- Job: horizontal member along the front or back of a rolling demonstration cabinet, at floor or deck level.
- It fits between two 40 mm square posts whose facing sides are 1640 mm apart.
- Each post has a slot with an 8.2 mm mouth and 4.5 mm lips. The heads of two M8 screws sit in it, 20 mm above and 20 mm below the rail's centreline, and are tightened through 7 mm holes in the post.
- Slot-8 nuts and clips must fix anywhere along the inner side, top and underside. At deck level the top also takes a pane edge 7.8 mm thick.
- The outer side is on show and gets wiped down.
- Load: up to 700 N, spread along the length.
- Indoors; 40 a year.

Fixings anywhere along three sides call for a slotted profile, and 40 a year suits stock bar: 6063-T6, 40 x 80 mm, sawn to 1640 and anodised.

Two slots open inward, one up and one down. The two on the outer side stay closed under a 1.8 mm skin, so that face is smooth. Slots are 8.2 mm wide and 12.2 deep, which takes both the nuts and the pane.

The profile stands 80 mm high because the load is vertical. The moment is 700 x 1.64 / 8 = 143 N m. Even if the 1.8 x 80 outer skin worked alone, its modulus of 1920 mm³ would see only 75 MPa.

The two cores lie 40 mm apart, in line with the post screws. They are tapped M8, 18 mm deep, at both ends. An M8 x 20 screw loses 4.5 mm in the post's lip and enters 15.5. Two screws per end also stop the rail from twisting.

The part in FreeCAD (millimetres):

```python
"""Long rail. Along x, with its slotted inner side toward +y."""

import FreeCAD as App
import Part
from FreeCAD import Vector

X = Vector(1, 0, 0)
CORE = {2: 1.6, 3: 2.5, 4: 3.3, 5: 4.2, 6: 5, 8: 6.8}
WIDTH = 1720
BAR = 40
RAIL_H = 80
IN_X = WIDTH / 2 - BAR
SLOT, SLOT_LIP, SLOT_W, SLOT_DEEP, SLOT_SKIN, BAR_WALL = 8.2, 4.5, 20, 12.2, 1.8, 2.2
END_TAP = 18


def corners(length, width, x=0, y=0):
    return [(x + a * length / 2, y + b * width / 2) for a in (-1, 1) for b in (-1, 1)]


def profile(points, length):
    """A closed outline in y and z, extruded along x."""
    outline = [Vector(-length / 2, u, v) for u, v in points]
    return Part.Face(Part.makePolygon(outline + outline[:1])).extrude(X * length)


def rounded_bar(length, width, height, radius, u=0, v=0):
    """A bar along x, centred on y = u and z = v, with its long edges rounded."""
    box = Part.makeBox(length, width, height, Vector(-length / 2, u - width / 2, v - height / 2))
    return box.makeFillet(radius, [e for e in box.Edges if e.BoundBox.XLength > length / 2])


def rail_bar(length, slots):
    """slots: the sides whose slots are open, as angles."""
    half, lip, floor = BAR / 2, BAR / 2 - SLOT_LIP, BAR / 2 - SLOT_DEEP
    web, rim, high = 2, half - BAR_WALL, RAIL_H / 2
    void = SLOT_W / 2 + BAR_WALL
    cuts = []
    for v in (-half, half):
        cuts.append(Part.makeCylinder(CORE[8] / 2, length, Vector(-length / 2, 0, v), X))
        for side in (0, 90, 180, 270):
            if side == (90 if v < 0 else 270):
                continue
            mouth = half + 1 if side in slots else half - SLOT_SKIN
            flank = [(mouth, SLOT / 2), (lip, SLOT / 2), (lip, SLOT_W / 2), (SLOT_W / 2 + web, SLOT_W / 2), (floor, floor - web)]
            slot = profile(flank + [(a, -b) for a, b in flank[::-1]], length)
            cuts.append(slot.rotated(Vector(0, 0, 0), X, side).translated(Vector(0, 0, v)))
    for u, v in corners(rim + void, rim + void + 2 * (high - half)):
        cuts.append(rounded_bar(length, rim - void, rim - void, 1, u, v))
    quarter = [(rim, half - void), (void - web, half - void), (floor - web, half - floor)]
    side = [(u, -v) for u, v in quarter[::-1]] + quarter
    cuts.append(profile(side + [(-u, -v) for u, v in side], length))
    return rounded_bar(length, BAR, RAIL_H, 2).cut(cuts)


def tap_ends(bar, length, cores):
    holes = [
        Part.makeCylinder(8 / 2, END_TAP, Vector(way * length / 2, 0, z), X * -way)
        for way in (1, -1)
        for z in cores
    ]
    return bar.cut(holes)


length = 2 * IN_X

rail = rail_bar(length, (0, 90, 270))
rail = tap_ends(rail, length, (-BAR / 2, BAR / 2))

result = rail
Part.show(result)
```
